A fire nozzle changes from jet to fog when a sleeve round its barrel is pulled back. Design the sleeve. Heights run forward from the barrel's flange, with the sleeve in its middle position.

- Barrel: 89.8 mm outside, ending at 163 mm. An O-ring stands in a groove 84.6 mm across, from 127 to 131 mm; its cord is 3 mm. Four screw heads stand 6 mm high on the flange, 51 mm from the axis.
- A 68 mm disc ahead of the barrel throws the water outward between 166 and 171 mm.
- Travel: 30 mm back, where this water must leave freely, and 10 mm forward, where it must be gathered into a jet.
- A lug 20 mm thick, hollowed to 124.2 mm across so that it sits against one side of the sleeve, is welded on from 163 to 183 mm. It pushes with 500 N, 83 mm off the axis.
- An actuator lies alongside, 60 mm from the axis up to a height of 75 mm and 64 mm from there on.
- Everything is wet; the sleeve is carried on an aimed nozzle, so weight counts.
- Needed: 120 a year.

Low weight and weldability to the lug point to 6061-T6. The sleeve is turned from tube. The running bore is cut in one chucking after the lug is welded on, as the weld lies over the bore's front end and can draw it out of round.

The bore is 90 mm: 0.2 mm of play on the barrel, and the 3 mm O-ring is squeezed to 2.7 mm, a tenth, so it seals without much drag. The off-centre push tilts the sleeve with 500 N × 83 mm = 42 N m. A total length of 158 mm keeps at least 116 mm on the barrel, even fully forward, so the side force is only about 0.36 kN. Fully back, the rear end stands at 7 mm, 1 mm clear of the flange's screw heads.

The mouth lies at 195 mm. Pulled back 30 mm it stands at 165 mm, just behind the disc's rim, and the water leaves freely. Forward, it reaches 34 mm past the disc's face and gathers the jet. The last 18 mm open to 102 mm.

Outside, the front 64 mm are 124 mm across to fit the lug and pass the actuator. The rest is reduced to 110 mm to save weight.

CAD program (CadQuery, mm):

```python
"""Pattern sleeve. z runs forward along its axis, and the barrel's flange, where the brief's heights start, lies at z = 69."""

import cadquery as cq

BARREL_D = 90
BAFFLE_TOP = 240
SLEEVE_START, SLEEVE_STEP, MOUTH, SLEEVE_D, MOUTH_D = 106, 200, 264, 110, 124

# Half section of (radius, z)
half = [
    (SLEEVE_D / 2, SLEEVE_START),
    (SLEEVE_D / 2, SLEEVE_STEP),
    (MOUTH_D / 2, SLEEVE_STEP),
    (MOUTH_D / 2, MOUTH),
    (MOUTH_D / 2 - 11, MOUTH),
    (MOUTH_D / 2 - 11, BAFFLE_TOP + 6),
    (BARREL_D / 2, BAFFLE_TOP + 6),
    (BARREL_D / 2, SLEEVE_START),
]
# The two inward corners of the steps stay sharp
sharp = [half[1], half[5]]

sleeve = (
    cq.Workplane("XZ")
    .polyline(half)
    .close()
    .revolve(360, (0, 0, 0), (0, 1, 0))
)

# Outer corners are chamfered.
sleeve = (
    sleeve.edges("%CIRCLE")
    .filter(lambda e: (round(e.radius(), 3), round(e.Center().z, 3)) not in sharp)
    .chamfer(2)
)

result = sleeve
```
